A gripper is driven by two toothed racks, each pushed to and fro by a piston at either end. Design that piston. Lengths are from the face where it meets the rack.

- The rack ends in a pilot, 15.97 mm across and 4 long, then an M12 stud that reaches to 22.
- The cylinder is 35 H7. At the end of the stroke it starts to widen at 37.9, and the seal must not get there.
- An end stop, 12 mm across, meets the piston at 45. It presses with up to 1.54 kN.
- Air is up to 8 bar, or 770 N. The piston also guides the rack, without metal touching the bore.
- On some pistons a ring magnet, 30 x 20 x 5, sits on the outer end. It must be centred and never struck.
- It must be possible to tighten the piston from its outer end.
- 600 a year.

One piston shape serves all four places, turned from 6061-T6. Pilot bore, thread and both grooves are cut in one chucking, so seal and guide run true to the rack.

The body is 34.7 across, 0.15 clear of the bore all round. A PTFE band in a 10 mm groove does the guiding. The O-ring, 29.5 x 3, lies in a 29.7 groove: 2.65 mm of room squeezes it by 12%. That groove runs from 31 to 35, so the ring stays short of the widening at 37.9.

The body ends at 39. A 6 mm nose brings the piston to the stop at 45 and stands 1 mm above the magnet, which is therefore not struck. The nose is a 17 mm hexagon. It takes a socket for tightening, and its corners, 19.6 across, centre the magnet's 20 mm bore.

The part in FreeCAD (millimetres):

```python
"""Piston. The face that bears on the rack lies at z = 0. The nose is a hexagon for a socket; its corners centre the magnet."""

import math
import FreeCAD as App
import Part
from FreeCAD import Vector

LEAD = 0.5
PILOT_D = 16
PILOT_L = 4
STUD_M = 12
PISTON_D, PISTON_L, PISTON_THREAD = 34.7, 39, 25
PISTON_NOSE_D, PISTON_NOSE_L, PISTON_HEX = 19.8, 6, 17
BAND_GROOVE_D = 32
BAND_W = 10
BAND_AT = 4
RING_GROOVE_D = 29.7
RING_GROOVE_W = 4
RING_GROOVE_AT = 31
THREAD = {3: (0.5, 3.4, 5.5, 2.5), 4: (0.7, 4.5, 7, 3), 5: (0.8, 5.5, 8.5, 4), 6: (1, 6.6, 10, 5), 8: (1.25, 9, 13, 6), 10: (1.5, 11, 16, 8), 12: (1.75, 13.5, 18, 10)}


def point_length(d):
    """The cone of a 118 degree drill."""
    return d / 2 / math.tan(math.radians(59))


def drilled_depth(depth, pitch):
    """How deep the core hole of a blind thread goes at its full diameter."""
    return depth + 2 * pitch


def turned(profile):
    """A profile of (radius, z) points, revolved about Z."""
    points = [Vector(r, 0, z) for r, z in profile]
    section = Part.Face(Part.makePolygon(points + points[:1]))
    return section.revolve(Vector(0, 0, 0), Vector(0, 0, 1), 360)


def bore(d, depth, lead):
    """A hole up from the face, with a lead-in chamfer and a flat floor."""
    return turned([(0, 0), (d / 2 + lead, 0), (d / 2, lead), (d / 2, depth), (0, depth)])


def groove(inner, outer, at, width):
    """A square groove between two diameters."""
    return turned([(inner / 2, at), (outer / 2, at), (outer / 2, at + width), (inner / 2, at + width)])


def tapped_hole(d, depth):
    """A blind thread up from the face, drawn at its major diameter, over its core hole."""
    pitch = THREAD[d][0]
    core, drilled = round(d - pitch, 1), drilled_depth(depth, pitch)
    return turned([(0, 0), (d / 2, 0), (d / 2, depth), (core / 2, depth), (core / 2, drilled), (0, drilled + point_length(core))])


def piston_hexagon():
    r = PISTON_HEX / 2 / math.cos(math.radians(30))
    corners = [Vector(r * math.cos(math.radians(60 * i)), r * math.sin(math.radians(60 * i)), PISTON_L) for i in range(6)]
    return Part.Face(Part.makePolygon(corners + corners[:1]))


PISTON_TOP = PISTON_L + PISTON_NOSE_L


def piston_profile():
    r, nose = PISTON_D / 2, PISTON_NOSE_D / 2
    return [(r - LEAD, 0), (r, LEAD), (r, PISTON_L - LEAD), (r - LEAD, PISTON_L), (nose, PISTON_L), (nose, PISTON_TOP - LEAD), (nose - LEAD, PISTON_TOP)]


hexagon = piston_hexagon()
piston = turned([(0, 0), *piston_profile(), (0, PISTON_TOP)])
piston = piston.cut(groove(BAND_GROOVE_D, PISTON_D, BAND_AT, BAND_W))
piston = piston.cut(groove(RING_GROOVE_D, PISTON_D, RING_GROOVE_AT, RING_GROOVE_W))
piston = piston.cut(bore(PILOT_D, PILOT_L + LEAD, LEAD))
piston = piston.cut(tapped_hole(STUD_M, PISTON_THREAD))
around_nose = Part.makeCylinder(PISTON_D / 2, PISTON_NOSE_L, Vector(0, 0, PISTON_L))
around_nose = around_nose.cut(hexagon.extrude(Vector(0, 0, PISTON_NOSE_L)))
piston = piston.cut(around_nose)

result = piston.removeSplitter()
Part.show(result)
```
